Users of this soldering machine stand in front of this panel, which closes the cabinet between its middle rail and the loading hatch.

Datum: x from the machine's middle, y rearward from the frame's front face, z from the floor.

- Posts left and right: inner faces at x = ±350.
- Middle rail below: top face at z = 633.
- At z = 950 the front turns rearward, to 50° from level. The hatch begins 45 mm up that slope and must swing free.
- The outer face lies flush with the frame.
- Clips on the posts hold the panel from behind, at x = ±332, z = 690 and 880. Each has a 6.6 mm hole for an M5 stud on the panel's back. No screw may show.
- Indoor use, wiped with solvent, knocked by knees and trolleys.
- 25 pieces a year.

One sheet covers both the upright front and the start of the slope, so no joint shows at the knee. It is 1.5 mm steel, laser-cut, folded by 40° at z = 950 and powder coated against solvent and scratches.

The panel is 698 mm wide and starts at z = 634, which leaves a 1 mm seam to posts and rail; above the side flanges it is 692 mm wide. It ends 40 mm up the slope, 5 mm short of the hatch.

Flanges 12 mm deep stiffen the top, bottom and upright side edges against knocks and hide the cut edge. Those on the sides stop at z = 938, because a straight flange can't follow the knee. The face has no holes: all fixings go on its back, where the clips are. They are four M5 x 12 weld studs without flange, which the program leaves out; they are welded on before the powder coating. Each has 0.8 mm of play all round in its clip's hole, so that the seams can be set even; a 6.5 mm flange would fill the hole.

CAD program (CadQuery, mm):

```python
"""Upper front panel."""

import math

import cadquery as cq

WIDTH = 800
KNEE = 950
SLOPE = 50
MID_RAIL = 608
PROFILE = 50
HALF = PROFILE / 2
INNER_X = WIDTH / 2 - PROFILE
SKIN, SEAM, RETURN = 1.5, 1, 12
SILL_S = 40


def slope(s, d=0):
    """The y and z of a point s up the slope from the knee and d under it."""
    a = math.radians(SLOPE)
    return (s * math.cos(a) + d * math.sin(a), KNEE + s * math.sin(a) - d * math.cos(a))


def bend(body, corners, radius):
    """Round the edges along x that run through the given y, z corners."""
    edges = [body.edges(cq.selectors.NearestToPointSelector((0, y, z))).val() for y, z in corners]
    return body.newObject(edges).fillet(radius)


bottom, half = MID_RAIL + HALF + SEAM, INNER_X - SEAM - 2 * SKIN
low, high = bottom + 2 * SKIN + SEAM, KNEE - RETURN

# The folded sheet: sill return, slope, front and bottom return
outer = [slope(SILL_S), (0, KNEE), (0, bottom)]
inner = [
    slope(SILL_S - SKIN, SKIN),
    slope(SKIN * math.tan(math.radians((90 - SLOPE) / 2)), SKIN),
    (SKIN, bottom + SKIN),
]
section = [
    slope(SILL_S, RETURN),
    *outer,
    (RETURN, bottom),
    (RETURN, bottom + SKIN),
    *inner[::-1],
    slope(SILL_S - SKIN, RETURN),
]
panel = cq.Workplane("YZ").polyline(section).close().extrude(half, both=True)
panel = bend(panel, outer, 2 * SKIN)
panel = bend(panel, inner, SKIN)

# A flange on each side edge, folded square toward the back
c = math.sqrt(0.5)
lip = (
    cq.Workplane("XY", origin=(half, 2 * SKIN, low))
    .moveTo(0, -2 * SKIN)
    .threePointArc((2 * SKIN * c, -2 * SKIN * c), (2 * SKIN, 0))
    .lineTo(2 * SKIN, RETURN - 2 * SKIN)
    .lineTo(SKIN, RETURN - 2 * SKIN)
    .lineTo(SKIN, 0)
    .threePointArc((SKIN * c, -SKIN * c), (0, -SKIN))
    .close()
    .extrude(high - low)
)

result = panel.union(lip).union(lip.mirror("YZ"))
```
